In each pivot of a positioning platform's legs, a needle bearing 12 mm wide needs an inner track between the two cheeks of a fork, which stand 16 mm apart. Once pressed in, the bearings measure anything from 10.00 to 10.06 mm inside their needles, and each can be gauged; a 6.98 mm pin passes through the track and squeezes the cheeks onto it with 6 kN. The pivot swings slowly by up to 30° each way under as much as 1,800 N, may have no play when the load reverses, and the track must not shift between the cheeks under 1,200 N; 360 a year.

A bought inner ring comes in one size, while the bearings vary by 0.06 mm, so most would rattle. I grind each race to its own bearing, 0.002 to 0.005 mm over the gauged size, nominally 10.033 mm. That slight preload takes the play out.

Needles need a hard track, hence 100Cr6, turned, hardened through and ground all over, the outside last.

The length is 15.98 mm: it slips between the cheeks with 0.02 mm to spare, and the clamping closes that gap. Friction on the two end faces then holds 2 × 0.12 × 6,000 = 1,440 N, above the 1,200 N asked.

The 7 mm bore lets the pin through and leaves a wall of 1.5 mm. Edges are broken by only 0.3 mm, which keeps 24.5 mm² of end face under the clamping force, about 245 MPa.

The model, in OpenSCAD:

```openscad
// Pivot race. The needles run on it

$fn = 96;

EDGE = 0.3;
FORK_GAP = 16;
PIN_D = 7;
NEEDLE_BEARING_BORE = 10.03;  // inside the needles, once pressed in: the middle of 10.00 to 10.06
RACE_PRELOAD = 0.003;  // in the needles
RACE_PLAY = 0.02;  // between the cheeks, until the nut is tight
RACE_D = NEEDLE_BEARING_BORE + RACE_PRELOAD;
RACE_L = FORK_GAP - RACE_PLAY;

// A ring about z, with all four edges chamfered.
module ring(bore, outside, height, edge = EDGE) {
    r_in = bore / 2;
    r_out = outside / 2;
    rotate_extrude()
        polygon([
            [r_in + edge, 0],
            [r_out - edge, 0],
            [r_out, edge],
            [r_out, height - edge],
            [r_out - edge, height],
            [r_in + edge, height],
            [r_in, height - edge],
            [r_in, edge]
        ]);
}

ring(PIN_D, RACE_D, RACE_L);
```
